- Lifts one corner of a 42 g toy quadcopter; turns anticlockwise seen from above.
- Heights are in mm above the motor's front face, on the shaft's axis.
- Shaft: plain, 1.0 across, end at +5. The motor's bush, 2.5 across, stands up to +0.5.
- Motor housing: rim up to +1.4, 10.6 across, with an opening of 5.8 round the shaft.
- The next rotor's axis is 68 away, with a propeller of equal size. Keep below +12.
- Thrust: 10.5 g in hover on at most 0.8 mN m; 21 g in bursts on 1.2 mN m at 19,500 rpm.
- A customer changes it by hand. A clockwise kind also exists; a raised triangle on the airframe marks this one's places.
- It hits furniture now and then.
- Needed: 200,000 a year.

Thrust for little torque calls for a large disc. At 60 mm across, the tips of neighbouring propellers stay 8 mm apart. Two blades, 10.2 mm wide at a radius of 21 mm, twist to a pitch of about 25 mm.

Moulded PP is light and bends when it hits a chair. It is strong enough: a blade of about 0.15 g centred near 17 mm pulls 0.00015 x 0.017 x 2042² = 11 N at full speed, or under 3 MPa on a root of roughly 4 mm².

The hub holds by friction alone, so that it can be pulled off. Its bore has four flats, 0.9 mm apart, which crush on the 1.0 mm shaft, and a cone leads the shaft in. The bore is blind and its floor lands on the shaft's end. That leaves the hub 0.8 mm above the motor's bush, so it can't be pushed down until it rubs. The narrow foot, 3.2 mm across, clears the housing's opening.

A raised triangle on the blade matches the one on the airframe.

CAD program (FreeCAD, mm):

```python
"""Propeller A. The motor's front face, from which the brief counts heights, lies at z = 19."""

import math

import FreeCAD as App
import Part
from FreeCAD import Vector

SEAM = 3  # height of the motor's rear end
LEAD_IN = 0.3
SIDES = (1, -1)
SIGN_ON_BLADE = 7.5
SIGN_TRIANGLE, SIGN_H = 1.8, 0.2
MOTOR_L = 16
SHAFT_OUT = 5
MOTOR_FACE = SEAM + MOTOR_L
PROP_D, BLADE_Z, BLADE_T, BLADE_EDGE, CAMBER = 60, 23.9, 0.76, 0.58, 0.035
BLADE = [(0, 2.85, -2.85, 0), (3, 2.95, -2.9, 13), (6, 3.35, -3.1, 20), (9, 3.85, -3.5, 19), (15, 4.95, -4.2, 14),
         (21, 5.5, -4.7, 11), (25, 5.3, -4.5, 9.5), (28, 4.4, -3.7, 8.5), (31, 2.3, -1.7, 8)]
HUB_D, HUB_TOP, HUB_DIMPLE, HUB_DIMPLE_DEPTH = 5, 26, 1, 0.6
HUB_STUB_D, HUB_FOOT = 3.2, 20.3
HUB_BORE, HUB_FLATS = 1.1, 0.9  # a square bore with round corners: its flats crush on the shaft


def stud(d, z0, z1, draft):
    """A drafted round, d across at z0 and narrowing toward z1."""
    far = d / 2 - abs(z1 - z0) * math.tan(math.radians(draft))
    return Part.makeCone(d / 2, far, abs(z1 - z0), Vector(0, 0, z0), Vector(0, 0, z1 - z0))


def spline(points, parameters):
    """A curve that passes each point at its parameter."""
    curve = Part.BSplineCurve()
    curve.interpolate(Points=points, Parameters=[float(p) for p in parameters])
    return curve


def sign(on):
    """A raised triangle for the anticlockwise hand, on this placement."""
    triangles = []
    # the sides lean in by 30 degrees, which draws the corners in by twice as much as the flats
    for radius, z in ((SIGN_TRIANGLE, -SIGN_H), (SIGN_TRIANGLE - 4 * SIGN_H * math.tan(math.radians(30)), SIGN_H)):
        corners = [Vector(radius * math.cos(math.radians(a)), radius * math.sin(math.radians(a)), z) for a in (90, 210, 330)]
        triangles.append(Part.makePolygon(corners + corners[:1]))
    raised = Part.makeLoft(triangles, True, True)
    raised.Placement = on
    return raised


def blade_stations():
    """Even steps from tip to tip: x, the blade's two edges, and the height of its middle line at any y."""
    rows = [(-r, -trail, -lead, -angle) for r, lead, trail, angle in BLADE[:0:-1]] + BLADE
    radii = [row[0] for row in rows]
    curve = spline([Vector(*row[1:]) for row in rows], radii)
    for k in range(-15, 16):
        x = k * radii[-1] / 15
        high, low, angle = curve.value(x)

        def middle(y, high=high, low=low, angle=angle):
            across = (2 * y - high - low) / (high - low)
            return BLADE_Z + (y - (high + low) / 2) * math.tan(math.radians(angle)) + CAMBER * (high - low) * (1 - across**2)

        yield x, low, high, middle


def propeller_skin():
    """The anticlockwise propeller without its bore, with its sign: two twisted, cambered blades on a hub."""
    sections = []
    for x, low, high, middle in blade_stations():
        stretch = math.hypot(1, (middle(high) - middle(low)) / (high - low))
        spots = [(low + (high - low) * k / 6, stretch * (BLADE_T - (BLADE_T - BLADE_EDGE) * (k / 3 - 1) ** 4) / 2) for k in range(7)]
        back, face = ([Vector(x, y, middle(y) + s * t) for y, t in spots] for s in SIDES)
        sections.append(Part.Wire([
            spline(back, range(7)).toShape(),
            Part.LineSegment(back[-1], face[-1]).toShape(),
            spline(face[::-1], range(7)).toShape(),
            Part.LineSegment(face[0], back[0]).toShape(),
        ]))
    blades = Part.makeLoft(sections, True, False, False, 8)
    # the cylinder's seam is turned away from the blade tips
    disc = Part.makeCylinder(PROP_D / 2, 4 * HUB_TOP, Vector(0, 0, -2 * HUB_TOP))
    blades = blades.common(disc.rotated(Vector(0, 0, 0), Vector(0, 0, 1), 90))

    x, low, high, middle = min(blade_stations(), key=lambda station: abs(station[0] - SIGN_ON_BLADE))
    y = (low + high) / 2
    x_dir = Vector(0, high - low, middle(high) - middle(low))
    z_dir = Vector(0, middle(low) - middle(high), high - low)
    on = App.Placement(Vector(x, y, middle(y)), App.Rotation(x_dir, z_dir.cross(x_dir), z_dir, "ZXY"))
    on = on * App.Placement(Vector(0, 0, BLADE_T / 2), App.Rotation())

    r, stub = HUB_D / 2, HUB_STUB_D / 2
    profile = [(0, HUB_FOOT), (stub - 0.05, HUB_FOOT), (stub, BLADE_Z - 1.4), (r, BLADE_Z - 1), (r, BLADE_Z + 1),
               (r - 0.05, HUB_TOP), (0, HUB_TOP), (0, HUB_FOOT)]
    hub = Part.Face(Part.makePolygon([Vector(px, 0, pz) for px, pz in profile]))
    hub = hub.revolve(Vector(0, 0, 0), Vector(0, 0, 1), 360)
    rim = [e for e in hub.Edges if isinstance(e.Curve, Part.Circle) and abs(e.CenterOfMass.z - HUB_TOP) < 1e-4]
    hub = hub.makeFillet(0.5, rim)

    prop = blades.fuse(sign(on)).fuse(hub)
    return prop.cut(stud(HUB_DIMPLE, HUB_TOP, HUB_TOP - HUB_DIMPLE_DEPTH, 5))


def propeller_bore():
    """A press fit with a lead-in. Its floor stops on the shaft's end, and keeps the hub off the motor's bush.."""
    depth = MOTOR_FACE + SHAFT_OUT - HUB_FOOT
    bore = Part.makeCylinder(HUB_BORE / 2, depth, Vector(0, 0, HUB_FOOT))
    bore = bore.common(Part.makeBox(HUB_FLATS, HUB_FLATS, depth, Vector(-HUB_FLATS / 2, -HUB_FLATS / 2, HUB_FOOT)))
    return bore.fuse(stud(HUB_BORE + 2 * LEAD_IN, HUB_FOOT - 0.1, HUB_FOOT + 0.7, 30))


def make_propeller_a():
    return propeller_skin().cut(propeller_bore())


result = make_propeller_a()
Part.show(result)
```
